Fifty times a year a cast cover is screwed over the belt drive at the back of a robot's elbow, and its joint has to keep out metal dust and oil mist. The cover's rim is 140 x 190 mm outside with 28 mm corners and 4.5 mm wide, and it lies on a flat plate of the same outline. Four M5 screws pass through bosses at (±56, ±81) from the middle, which taper from 18 mm wide at the cover's top to 15 mm at the rim; the cover locates nothing, and is opened for service.

Since the cover locates nothing, the joint may be soft. Nitrile sheet 1 mm thick withstands oil mist, takes up unevenness between screws that are up to 162 mm apart, and survives being opened.

The ring copies the 4.5 mm rim. Round each 5.5 mm hole it widens to a pad 16 mm across, slightly more than the boss has at the rim. The screw lies 19.8 mm from the centre of the 28 mm corner, so an 8 mm pad radius reaches 27.8 mm and just stays inside the outline. A pad as wide as the boss's 18 mm top would stick out by 0.8 mm.

It is laser-cut from sheet, which needs no die for fifty pieces.

CAD program (CadQuery, mm):

```python
"""Elbow cover gasket."""

import cadquery as cq

GEARCASE_W = 140
GEARCASE_H = 190
COVER_WALL = 4.5
GASKET_T = 1
CLEARANCE = {2: 2.4, 3: 3.4, 4: 4.5, 5: 5.5, 6: 6.6, 8: 9, 10: 11, 12: 13.5, 16: 18, 20: 22}


def corners_of(w, h):
    return [(w / 2, h / 2), (-w / 2, h / 2), (-w / 2, -h / 2), (w / 2, -h / 2)]


BACK_SCREWS = corners_of(112, 162)


def box_rim(w, h, r, inset=0):
    return (
        cq.Workplane("XY")
        .box(w - 2 * inset, h - 2 * inset, GASKET_T, centered=(True, True, False))
        .edges("|Z")
        .fillet(r - inset)
    )


ELBOW_RIM = (GEARCASE_W, GEARCASE_H, 28)
rim = box_rim(*ELBOW_RIM)
inside = box_rim(*ELBOW_RIM, COVER_WALL)
screws = BACK_SCREWS
thread = 5
boss_d = 16

bosses = cq.Workplane("XY").pushPoints(screws).circle(boss_d / 2).extrude(GASKET_T)

gasket = (
    rim.cut(inside)
    .union(bosses)
    .faces(">Z")
    .workplane(origin=(0, 0, 0))
    .pushPoints(screws)
    .hole(CLEARANCE[thread])
)

result = gasket
```
